Driving a kayak or small ROV through sea water, this propeller should give 100 N held still from 1.8 N m at about 1,000 rpm, and 200 N from 3.7 N m, and it also runs astern. Heights are from the hub's base, with the motor behind it. A 9.95 mm shaft reaches 43 mm in. Through the shaft, 4.5 mm up, lies a 3 x 16 mm cross pin that takes torque and ahead thrust. At 38 mm the shaft has a ring groove, 7 mm across its floor and 3.2 mm wide, to hold the propeller on. The blades may sweep 210 mm, nothing may reach behind the base, where cables lie, and there is 75 mm of room ahead. The yearly need is 3,000.

Three twisted blades at 3,000 a year justify a casting die, so it is die-cast in A380 and painted against sea water.

- It sweeps 186 mm with 133 mm of pitch. Each blade is about 4 mm thick at the root and thins to a round rim. At 200 N a blade bends with 67 N × 42 mm = 2.8 N m, about 35 MPa at the root.
- The blades don't overlap along the axis, so two die halves are enough. Under each blade the hub widens slightly away from the base, so the rear half can draw.
- Two cored pockets lighten the hub. They leave a boss round the bore and a 7.6 mm web along the pin.
- The pin lies in a slot 6 mm deep, open at the base. Its floor takes the thrust.
- The 10 mm bore is blind. A cross hole at 38 mm, sunk in two scoops, takes M4 dog-point screws that reach the groove.

The model, in build123d:

```python
"""Propeller."""

import functools
import math
from bisect import bisect
from build123d import *

LEAD_IN = 0.5
SHAFT_D = 10
DRIVE_PIN_L = 16
DRIVE_PIN_CLEAR = 3.1
KEEPER_D = 4
BLADES, PITCH, RAKE = 3, 133, 5
BLADE_R, BLADE_H = 55, 26.5  # a point on the blade's middle line
BLADE_OUTLINE = [(9, -13.5), (23.5, -26), (39, -31.5), (53, -32.5), (65, -30), (75.5, -24.5), (84.5, -17), (91, -6.5),
                 (92.5, 7), (87.5, 19.5), (77, 27), (64.5, 29.5), (53.5, 28), (43, 24.5), (31.5, 19.5), (20, 14.7), (9, 7.5)]
BLADE_ROOT, RIM_T = 11, 1.8
BELLY_ROOT, BELLY_TIP = 4, 0.8  # how far the blade's back swells
CONE = [(22.7, 0), (22.3, 12), (21.1, 24), (18.8, 34), (14.7, 43), (9.7, 49), (0, 53.5)]
HUB_L = CONE[-1][1]
DRUM_R, DRUM_DRAFT = 23.2, 1  # under each blade the hub keeps its full width, up to a step behind the trailing edge
STEP_FOOT, STEP_TOP, STEP_ROUND = 58, 44, 2.2
NIB_H, NIB_ROUND, LAND_LIFT = 38.3, 0.8, 0.7
FACE_BLEND = [(-50, 0.8), (-42, 2.2), (-34, 3), (-24, 3), (-14, 3), (-4, 3), (6, 2.8), (16, 2.2), (26, 1.5), (35, 0.8)]  # angle, size
BACK_BLEND = [(-44, 0.8), (-36, 1.8), (-28, 3), (-18, 3), (-8, 3), (2, 3), (12, 3), (20, 2.4), (28, 0.8)]
PIN_ANGLE, KEEPER_H = 9, 38
SCOOP_R, SCOOP_H, SCOOP_LEAN, SCOOP_FALL, SCOOP_ROUND, SCOOP_EDGE = 14.7, 35.5, 12, 25, 2.5, 2
HOLLOW = [(7.4, 0), (19.9, 0), (19.3, 12), (17.6, 22), (12.8, 34), (11.4, 42.5), (8.6, 42.5)]  # cored from the base
WEB_T, CORE_DRAFT, CORE_ROUND, CORE_BEND = 7.6, 1.5, 1, 12
BORE_DEPTH, PILOT_D, PILOT_DEPTH = 43.5, 9.5, 49.5
SLOT_W, SLOT_L, SLOT_DEPTH, SLOT_DRAFT = DRIVE_PIN_CLEAR, DRIVE_PIN_L + 0.6, 6, 2.5  # for the drive pin
FOOT = (Align.CENTER, Align.CENTER, Align.MIN)


def tan(degrees):
    return math.tan(math.radians(degrees))


def polar(r, angle, z=0):
    return Vector(r * math.cos(math.radians(angle)), r * math.sin(math.radians(angle)), z)


def meridian(angle):
    """The plane through the axis at that angle: its x is the radius, its y the height."""
    return Plane.XZ.rotated((0, 0, angle))


def half_section(points):
    """The sketch of a turned piece, from (diameter, z) corners."""
    with BuildSketch(Plane.XZ) as sketch:
        with BuildLine():
            Polyline(*[(d / 2, z) for d, z in points], close=True)
        make_face()
    return sketch.sketch


def drill_point(d):
    return d / 2 / tan(70)


def between(points, x):
    k = min(max(bisect([p[0] for p in points], x), 1), len(points) - 1)
    (x0, y0), (x1, y1) = points[k - 1], points[k]
    return y0 + (y1 - y0) * (x - x0) / (x1 - x0)


def helicoid(r, angle):
    """The height of the pitch surface."""
    return BLADE_H + PITCH * angle / 360 + (r - BLADE_R) * tan(RAKE)


@functools.cache
def blade_edges():
    """The leading and the trailing edge, each from root to tip."""
    outline = Edge.make_spline([Vector(p) for p in BLADE_OUTLINE])
    points = [(p.X, p.Y) for p in outline.positions([k / 1500 for k in range(1501)])]
    tip = points.index(max(points))
    return points[:tip + 1], points[tip:][::-1]


@functools.cache
def cone_line():
    return Edge.make_spline([Vector(p) for p in CONE], [Vector(-tan(CORE_DRAFT), 1), Vector(-1, 0)])


@functools.cache
def cone_radii():
    return [(p.Y, p.X) for p in cone_line().positions([k / 200 for k in range(201)])]


def cone_r(z):
    return between(cone_radii(), z)


def drum_r(z):
    return DRUM_R + z * tan(DRUM_DRAFT)


def blade_heights(x, y):
    """The blade's back and face over a point: a plate with a round rim on the pitch surface, with a belly on its back."""
    lead, trail = blade_edges()
    y0, y1, span = between(lead, x), between(trail, x), (x - BLADE_ROOT) / (lead[-1][0] - BLADE_ROOT)
    full = math.sqrt(max(1 - ((2 * y - y0 - y1) / (y1 - y0)) ** 2, 0) * (1 - span**3))
    middle, rim = helicoid(math.hypot(x, y), math.degrees(math.atan2(y, x))), RIM_T / 2 * math.tanh(4 * full)
    return middle - rim - (BELLY_ROOT + (BELLY_TIP - BELLY_ROOT) * span) * full**2, middle + rim


def blade_section(x, count=32):
    y0, y1 = (between(edge, x) for edge in blade_edges())
    points = []
    for k in range(count):
        around = polar((y1 - y0) / 2, 360 * k / count - 90)
        y = (y0 + y1) / 2 + around.X
        points.append(Vector(x, y, blade_heights(x, y)[around.Y > 0]))
    return Face(Wire([Edge.make_spline(points, periodic=True, parameters=list(range(count + 1)))]))


def blade():
    """Lofted through sections that crowd toward the round tip."""
    span = blade_edges()[0][-1][0] - BLADE_ROOT
    with BuildPart() as part:
        loft([blade_section(BLADE_ROOT + span * math.sin(math.radians(a)) ** 1.25) for a in (*range(0, 85, 4), 87.5)])
    return part.part


def step_plane():
    """The leaning face from one blade's trailing root down to the next one's leading root."""
    foot, top = polar(DRUM_R, STEP_FOOT), polar(DRUM_R, STEP_TOP, NIB_H)
    return Plane(top, z_dir=(top - foot).cross(polar(1, STEP_TOP)))


def ramp(inner, outer, lift, floor):
    """All that lies under one blade's pitch surface."""
    with BuildPart() as part:
        loft([Face(Wire.make_polygon([polar(inner, a, floor), polar(outer, a, floor), *(polar(r, a, helicoid(r, a) + lift) for r in (outer, inner))]))
              for a in range(-80, 71, 10)])
    return part.part


def land():
    """The full-width part of the hub under one blade, which ends in the nib."""
    step = step_plane()
    with BuildPart() as part:
        Cone(DRUM_R, drum_r(NIB_H), NIB_H, rotation=(0, 0, 140), align=FOOT)
        split(bisect_by=step, keep=Keep.BOTTOM)
        fillet([e for e in part.edges() if e.bounding_box().size.Z > NIB_H / 2 and e.center().Y > 0], STEP_ROUND)
        fillet([e for e in part.edges().group_by(Axis.Z)[-1]], NIB_ROUND)
        add(ramp(BLADE_ROOT - 1, DRUM_R + 3, LAND_LIFT, -12), mode=Mode.INTERSECT)
    return part.part


def root_blend(sizes, wall, way):
    """The fillet along a blade's root, sunk a little into both: way 1 joins face and cone, -1 back and drum."""
    sink, sections = 0.15, []
    for angle, size in sizes:
        def height(r):
            return blade_heights(polar(r, angle).X, polar(r, angle).Y)[way > 0]
        r = wall(height(wall(height(DRUM_R))))
        top, under = height(r) + way * size, height(r + size) - way * RIM_T / 2
        foot, head = polar(r + size, angle, height(r + size) - way * sink), polar(wall(top) - sink, angle, top)
        hollow = (foot + head) / 2 - polar(1, angle, way) * sink * size
        corners = [head, polar(r - 5, angle, top), polar(r - 5, angle, under), polar(r + size, angle, under), foot]
        sections.append(Face(Wire([Edge.make_three_point_arc(foot, hollow, head), *map(Edge.make_line, corners, corners[1:])])))
    with BuildPart() as part:
        loft(sections)
    return part.part


def hub_hollow():
    """Two cored pockets, which leave a boss round the bore and a web along the pins."""
    deep = HOLLOW[-1][1]
    with BuildPart() as part:
        with BuildSketch(meridian(PIN_ANGLE)) as room:
            Polygon(*HOLLOW, align=None)
            fillet(room.vertices().filter_by_position(Axis.Y, 1, deep - 1), CORE_BEND)
        revolve(axis=Axis.Z)
        with BuildSketch(meridian(PIN_ANGLE + 90)):
            half = WEB_T / 2 + deep * tan(CORE_DRAFT)
            Polygon((-WEB_T / 2, 0), (WEB_T / 2, 0), (half, deep), (-half, deep), align=None)
        extrude(amount=DRUM_R, both=True, mode=Mode.SUBTRACT)
        sides = part.faces().filter_by(GeomType.PLANE).filter_by(lambda face: face.center().Z > 1)
        fillet([e for e in sides.edges() if e.bounding_box().max.Z > 1], CORE_ROUND)
    return part.part


@functools.cache
def propeller_casting():
    around = [Rot(0, 0, 360 * k / BLADES) for k in range(BLADES)]
    features = [land(), blade(), root_blend(FACE_BLEND, cone_r, 1), root_blend(BACK_BLEND, drum_r, -1)]
    hollow = hub_hollow()
    with BuildPart() as part:
        with BuildSketch(meridian(PIN_ANGLE - 70)):
            with BuildLine():
                add(cone_line())
                Polyline(CONE[-1], (0, 0), CONE[0])
            make_face()
        revolve(axis=Axis.Z)
        with BuildSketch(meridian(PIN_ANGLE)) as scoops:  # one at each end of the cross hole
            corner = SCOOP_R + (KEEPER_H - SCOOP_H) * tan(SCOOP_LEAN)
            Polygon((corner, SCOOP_H), (DRUM_R, SCOOP_H - (DRUM_R - corner) * tan(SCOOP_FALL)), (DRUM_R, HUB_L),
                    (corner - (HUB_L - SCOOP_H) * tan(SCOOP_LEAN), HUB_L), align=None)
            fillet(scoops.vertices().sort_by(Axis.Y)[1], SCOOP_ROUND)
            mirror(about=Plane.YZ)
        extrude(amount=DRUM_R, both=True, mode=Mode.SUBTRACT)
        dome = part.faces().sort_by(SortBy.AREA)[-1]
        fillet([e for rim in dome.inner_wires() for e in rim.edges()], SCOOP_EDGE)
        for feature in features:
            add([turn * feature for turn in around])
        add(hollow, mode=Mode.SUBTRACT)
        Cone(PILOT_D / 2, PILOT_D / 2 - PILOT_DEPTH * tan(CORE_DRAFT), PILOT_DEPTH, align=FOOT, mode=Mode.SUBTRACT)
        with BuildSketch(Plane.XY.offset(SLOT_DEPTH)):
            RectangleRounded(SLOT_L, SLOT_W, CORE_ROUND / 2, rotation=PIN_ANGLE)
        extrude(amount=-SLOT_DEPTH, taper=-SLOT_DRAFT, mode=Mode.SUBTRACT)
    return part.part


casting = propeller_casting()
with BuildPart() as part:
    add(casting)
    revolve(half_section([(0, 0), (SHAFT_D + 2 * LEAD_IN, 0), (SHAFT_D, LEAD_IN), (SHAFT_D, BORE_DEPTH), (0, BORE_DEPTH + drill_point(SHAFT_D))]),
            Axis.Z, mode=Mode.SUBTRACT)
    with BuildSketch(meridian(PIN_ANGLE + 90)):
        with Locations((0, KEEPER_H)):
            Circle(KEEPER_D / 2)
    extrude(amount=SCOOP_R + 2, both=True, mode=Mode.SUBTRACT)

result = part.part
```
